At the bottom of a drop-out fuse, this part connects the line and also catches the fuse holder when it falls. Take the M10 fixing bolt's axis and the lower contact's underside as datum: "down" along the insulator, "out" away from its axis.

- The contact's silvered stem, 36 wide, ends 11 mm inward of the bolt. 200 A passes between the two faces.
- The insulator's end is 2 mm down, its top 39 mm inward of the bolt.
- A conductor clamp, 32 long, on the inward side has an M10 bolt tightened to 13.5 kN. It bears 12.5 mm to one side of the bolt and 15 to the other; the bolt's head is 16 across.
- The holder's tube, 31.75 across, swings about a pivot 34 down and 74 out, with its axis 46.5 from the pivot. Closed, it points up; it must be stopped after about 210°.
- Yearly need: 20,000, for outdoor use.

One strip can carry the clamp and end in a buffer. It lies on the contact, bends downward 26 mm inward of the bolt, runs 58 mm with a 5° slant and turns outward in a 19 mm lip. The lip's edge ends about 62 down and 12 inward, where the tube arrives at 211°.

A flat edge would meet the round tube at one point, so the edge is hollowed to a 17 mm radius, about 3 mm deep. That centres the tube as well.

The clamp sets the section. It presses the conductor with 7.4 kN, 4.5 mm outside the bolt head, or 33 N·m. On the bolt's other side it presses the strip with 6.1 kN, 7 mm outside the head, which is worse: 43 N·m. On 32 x 4.76 mm that gives about 355 MPa, too much for soft copper but not for hard-rolled brass (yield about 430 MPa), which also takes the tube's blows. The strip is 36 wide, as the stem is, and carries 1.2 A/mm². The clamp hole is 33 mm from the first bend. It is pressed, then tinned.

CAD program (CadQuery, mm):

```python
"""Lower terminal.

The origin is on the fixing bolt's axis, midway through the strip: 2.38 below the contact's underside. X points up, Z out.
"""

from math import cos, radians, sin, tan
import cadquery as cq

STRIP_CORNER = 3
BOLT_HOLE = 11


def run(start, *legs):
    """Corners of a path: each leg is a length and a heading."""
    points = [start]
    for length, heading in legs:
        points.append((points[-1][0] + length * cos(radians(heading)), points[-1][1] + length * sin(radians(heading))))
    return points


LAP = 18
BRACKET_T, BRACKET_W, BRACKET_BEND, BRACKET_DROOP = 4.76, 36, 5, 5
LOWER_CLAMP = 33
SADDLE = [(0, 12), (0, 10), (4.7, 0)]  # in the lip, which catches the falling tube: back from the end, y
SADDLE_SHOULDER, SADDLE_SEAT = 3, 17  # radii


def lower_path(offset=0):
    """Corners of the strip's middle line in XZ, or of a line offset outward from it."""
    first = offset * tan(radians(90 - BRACKET_DROOP) / 2)
    second = offset  # the lip is square to the leg before it
    return run(
        (offset, LAP - 3),
        (LAP + 23 + first, -90),
        (58 + first + second, 180 + BRACKET_DROOP),
        (19 + second, 90 + BRACKET_DROOP),
    )


def bends(line):
    """Selects the edges across the strip at the two bends of a line."""
    (x1, z1), (x2, z2) = line[1:3]
    return cq.selectors.NearestToPointSelector((x1, 0, z1)) + cq.selectors.NearestToPointSelector((x2, 0, z2))


path = lower_path()
inner = lower_path(-BRACKET_T / 2)
outer = lower_path(BRACKET_T / 2)
tip = (path[-1][0], 0, path[-1][1])
clamp_x, clamp_z = run(path[1], (LOWER_CLAMP, 180 + BRACKET_DROOP))[1]

# Bent strip with rounded corners at both ends
terminal = (
    cq.Workplane("XZ")
    .polyline(inner + outer[::-1])
    .close()
    .extrude(BRACKET_W / 2, both=True)
    .edges(bends(inner))
    .fillet(BRACKET_BEND)
    .edges(bends(outer))
    .fillet(BRACKET_BEND + BRACKET_T)
    .faces(">Z")
    .edges("|X")
    .fillet(STRIP_CORNER)
    .faces(cq.selectors.NearestToPointSelector(tip))
    .edges("not |Y")
    .fillet(STRIP_CORNER)
)

# Saddle in the end of the lip
side = [(-1, SADDLE[0][1]), *SADDLE]
outline = side + [(x, -y) for x, y in reversed(side[:-1])]
saddle = (
    cq.Sketch()
    .polygon([*outline, outline[0]])
    .vertices(cq.selectors.BoxSelector((-0.5, -11, -1), (0.5, 11, 1)))
    .fillet(SADDLE_SHOULDER)
    .reset()
    .vertices(">X")
    .fillet(SADDLE_SEAT)
    .reset()
)
terminal = terminal.cut(
    cq.Workplane("XY", origin=tip)
    .transformed(rotate=(0, 90 - BRACKET_DROOP, 0))
    .placeSketch(saddle)
    .extrude(BRACKET_T, both=True)
)

# Bolt holes in the lap and at the clamp
terminal = terminal.cut(
    cq.Workplane("YZ").circle(BOLT_HOLE / 2).extrude(BRACKET_T, both=True)
).cut(
    cq.Workplane("XY", origin=(clamp_x, 0, clamp_z))
    .transformed(rotate=(0, -BRACKET_DROOP, 0))
    .circle(BOLT_HOLE / 2)
    .extrude(BRACKET_T, both=True)
)

result = terminal
```
